This part connects a robot's axle to the two steel plates that carry a wheel's rollers. Four per robot, 2,000 a year.

Datum: the wheel's inboard face.

- Plates: 2 mm thick, outer faces at 0 and 38.1 mm. Each has a 51.5 mm bore with six notches, 3.2 mm wide, reaching 27.8 mm radius. Screws elsewhere draw the plates together, so they need something to stop against.
- Axle: 3/8 in hex, corners rounded to 10.7 mm. A 12.7 mm spacer bears at 0 and another at 25.4 mm. Outboard of that, spacer, washer and screw head need 12.4 mm, and mustn't stand out past the wheel.
- Rollers sweep everything outside 35 mm radius.

Loads: 142 N radially and 1.1 N m, with sideways knocks. The wheel must run square to its axle.

I mould it in PA6-GF30: the keys, stops and ribs come free, where a milled hub would need several set-ups. The form is a drum, 51.2 across with a 2.4 wall at its ends, on a central web, with the mould parting there and 1° of draft each way.

Six shoulders reach about 31 radius and stop the plates 34.1 apart. Beyond them, six 2.95 wide keys enter the notches and pass on the torque: at about 26 radius, 1.1 N m is only 42 N among six.

The 16 mm boss is flush inboard but stops 25.4 along, so the axle's screw sits inside the wheel. Six spokes tie it to the drum, with six short gussets between.

Moulded hex pins need draft and would let the wheel tilt. So they leave stock, and the bore is broached straight to 9.57 through its full length. Six 5.1 holes also pass through the web.

The part in CadQuery (millimetres):

```python
"""Wheel hub. A drum on a web, its middle on z = 0. The hex boss is flush inboard (-Z) and sunk outboard, to take the axle's screw.
Its bore is straight from end to end, so that the wheel stands square."""

from math import cos, radians, tan
import cadquery as cq

INCH = 25.4
GRID = INCH / 2
DRAFT = 1
HOLE_D = 5.1
HEX_BORE_AF, HEX_MOUTH_D, HEX_MOUTH_DEPTH = 9.57, 11.3, 0.7
WHEEL_W = 1.5 * INCH
PLATE_T = 2
KEYS = 6
HUB_D, HUB_WALL, HUB_BOSS_D, HUB_BORE_LENGTH = 51.2, 2.4, 16, INCH
HUB_RIB_T, HUB_SHOULDER_R, HUB_KEY_W, HUB_KEY_R = 2, 31, 2.95, 27
HUB_GUSSET_R, HUB_SPOKE_DROP, HUB_BOLT_CIRCLE_R = 18, 2, GRID


def hexagon(across_flats):
    return cq.Workplane("XY").polygon(6, across_flats / cos(radians(30)))


def hex_mouths(low, high):
    """The countersinks that lead a shaft into both ends of a hex bore."""
    mouths = cq.Workplane("XY")
    for z, direction in ((low, 1), (high, -1)):
        mouths = mouths.add(cq.Solid.makeCone(
            HEX_MOUTH_D / 2, HEX_MOUTH_D / 2 - HEX_MOUTH_DEPTH, HEX_MOUTH_DEPTH,
            cq.Vector(0, 0, z), cq.Vector(0, 0, direction)))
    return mouths.combine()


PLATE_Z = WHEEL_W / 2 - PLATE_T

half, boss_top = WHEEL_W / 2, HUB_BORE_LENGTH - WHEEL_W / 2
lean = tan(radians(DRAFT))
drum_r, inside_r = HUB_D / 2, HUB_D / 2 - HUB_WALL


def profile(side, boss):
    return [(r, side * z) for r, z in (
        (0, boss), (HUB_BOSS_D / 2 - boss * lean, boss), (HUB_BOSS_D / 2, HUB_WALL / 2), (inside_r - half * lean, HUB_WALL / 2),
        (inside_r, half), (drum_r - 0.4, half), (drum_r, half - 0.4), (drum_r + half * lean, 0))]


hub = (
    cq.Workplane("XZ")
    .polyline(profile(-1, half) + profile(1, boss_top)[-2::-1])
    .close()
    .revolve(360, (0, 0, 0), (0, 1, 0))
    .edges()
    .filter(lambda e: abs(abs(e.Center().z) - HUB_WALL / 2) < 0.01)
    .fillet(HUB_WALL / 3)
)

for direction, spoke_h in ((-1, half - HUB_SPOKE_DROP), (1, boss_top - HUB_SPOKE_DROP)):
    face = cq.Plane(origin=(0, 0, 0), xDir=(1, 0, 0), normal=(0, 0, direction))
    shoulders = (  # shoulders for the plates
        cq.Workplane(face)
        .polarArray((drum_r - 1 + HUB_SHOULDER_R) / 2, 0, 360, KEYS)
        .rect(HUB_SHOULDER_R - drum_r + 1, HUB_KEY_W + 2 * PLATE_Z * lean)
        .extrude(PLATE_Z, taper=DRAFT)
    )
    keys = (
        cq.Workplane(face)
        .workplane(offset=PLATE_Z)
        .polarArray((drum_r - 1 + HUB_KEY_R) / 2, 0, 360, KEYS)
        .rect(HUB_KEY_R - drum_r + 1, HUB_KEY_W)
        .extrude(PLATE_T, taper=5)
    )
    spokes = (
        cq.Workplane(face)
        .polarArray((HUB_BOSS_D / 2 + inside_r) / 2, 0, 360, KEYS)
        .rect(inside_r - HUB_BOSS_D / 2 + 2, HUB_RIB_T)
        .extrude(spoke_h, taper=DRAFT)
    )
    gussets = (
        cq.Workplane(face)
        .polarArray((HUB_GUSSET_R + inside_r + 1) / 2, 180 / KEYS, 360, KEYS)
        .rect(inside_r + 1 - HUB_GUSSET_R, HUB_RIB_T)
        .extrude(half - HUB_SPOKE_DROP, taper=DRAFT)
    )
    hub = hub.union(shoulders).union(keys).union(spokes).union(gussets)

bolt_holes = (
    cq.Workplane("XY")
    .polarArray(HUB_BOLT_CIRCLE_R, 180 / KEYS, 360, KEYS)
    .circle(HOLE_D / 2)
    .extrude(half, both=True)
)
bore = hexagon(HEX_BORE_AF).extrude(half, both=True)

result = hub.cut(bolt_holes).cut(hex_mouths(-half, boss_top)).cut(bore)
```
